A dryer timer's cam turns only 1.2 degrees a minute, yet its power contacts must snap open. This part rides on the cam and lets the spring wing that carries it fall at once. Two per timer, 600,000 a year. All in mm.

- Wing: bronze, 0.4 thick, 9 wide, two 1.7 holes 3.6 apart, 2 below its top edge. Fix it there permanently.
- Cam track: 3.6 high, from 0.8 above the wing's top edge down to 2.8 below it, nylon, dry. Lobes 1.6 high end in a drop undercut by 35°.
- The edge that drops lies 3 from the wing's face, 0.3 behind the leading hole's centre.
- The wing presses with about 6 N.
- In assembly the cam is lowered past it from above, while the shoe stands 0.6 too far in.
- It lies between live contacts: flame class V-0.

The sudden fall depends on one sharp edge. The nose has a land of only 0.8 mm, and behind its edge it is undercut by 35 degrees, like the lobe's end. Once the edges have passed each other nothing slides, so friction cannot slow the drop.

It is moulded in PBT-GF30 V0, which meets the flame class and differs from the cam's nylon. A 1 mm base spreads the force over the wing, and the nose rises 2 mm from it.

Two 1.6 mm studs pass through the wing and are heat-staked to heads 2.6 mm across. Two are needed, since a single stud would let the edge turn out of line. The mould parts through the studs.

The shoe is 4.4 mm high. Its top is bevelled by 1 mm at 45 degrees, more than the 0.6 mm that it stands in the way, so the descending cam pushes it aside.

The model, in CadQuery:

```python
"""Follower shoe. z points up from the level of the wing's holes, 2 below its top edge; y = 0 is the wing's face, and x = 0 the edge that drops."""

from math import radians, tan
import cadquery as cq

PLAY = 0.2
UNDERCUT = 35
BLADE_T = 0.4
SHOE_T, SHOE_LAND, SHOE_UP, SHOE_DOWN, SHOE_CHAMFER = 1, 0.8, 2.4, 2, 1
STUD_XS, STUD_D, STUD_HEAD, STUD_HEAD_H, STUD_EDGE = (-3.3, 0.3), 1.6, 2.6, 0.6, 1.5
NOSE = 3  # depth of the follower

staked = True

# The track passes along x, under a nose that is undercut like the lobe's end. Its bevelled top rides onto the track as the cam goes in
rise, front, back = NOSE - SHOE_T, STUD_XS[0] - STUD_EDGE, STUD_XS[1] + STUD_EDGE
head_d, head_h = (STUD_HEAD, STUD_HEAD_H) if staked else (STUD_D, STUD_HEAD_H * (STUD_HEAD / STUD_D) ** 2)

# Corners of the profile, (x, y) or (x, y, radius)
corners = [(front, 0), (front, -SHOE_T, 0.3), (-SHOE_LAND - rise, -SHOE_T, 0.5), (-SHOE_LAND, -NOSE, 0.5), (0, -NOSE),
           (-rise * tan(radians(UNDERCUT)), -SHOE_T, PLAY), (back, -SHOE_T, 0.3), (back, 0)]
shoe = (
    cq.Workplane("XY")
    .workplane(offset=-SHOE_DOWN)
    .polyline([corner[:2] for corner in corners])
    .close()
    .extrude(SHOE_DOWN + SHOE_UP)
)
for corner in corners:
    if len(corner) == 3:
        x, y, radius = corner
        middle = (x, y, (SHOE_UP - SHOE_DOWN) / 2)
        shoe = shoe.edges("|Z").edges(cq.selectors.NearestToPointSelector(middle)).fillet(radius)

bevel = (
    cq.Workplane("YZ")
    .polyline([(-NOSE, SHOE_UP - SHOE_CHAMFER), (-NOSE, SHOE_UP), (-NOSE + SHOE_CHAMFER, SHOE_UP)])
    .close()
    .extrude(back - front, both=True)
)
shoe = shoe.cut(bevel)

stud_places = [(x, 0) for x in STUD_XS]
studs = cq.Workplane("XZ").pushPoints(stud_places).circle(STUD_D / 2).extrude(-BLADE_T)
heads = cq.Workplane("XZ", origin=(0, BLADE_T, 0)).pushPoints(stud_places).circle(head_d / 2).extrude(-head_h)

result = shoe.union(studs).union(heads)
```
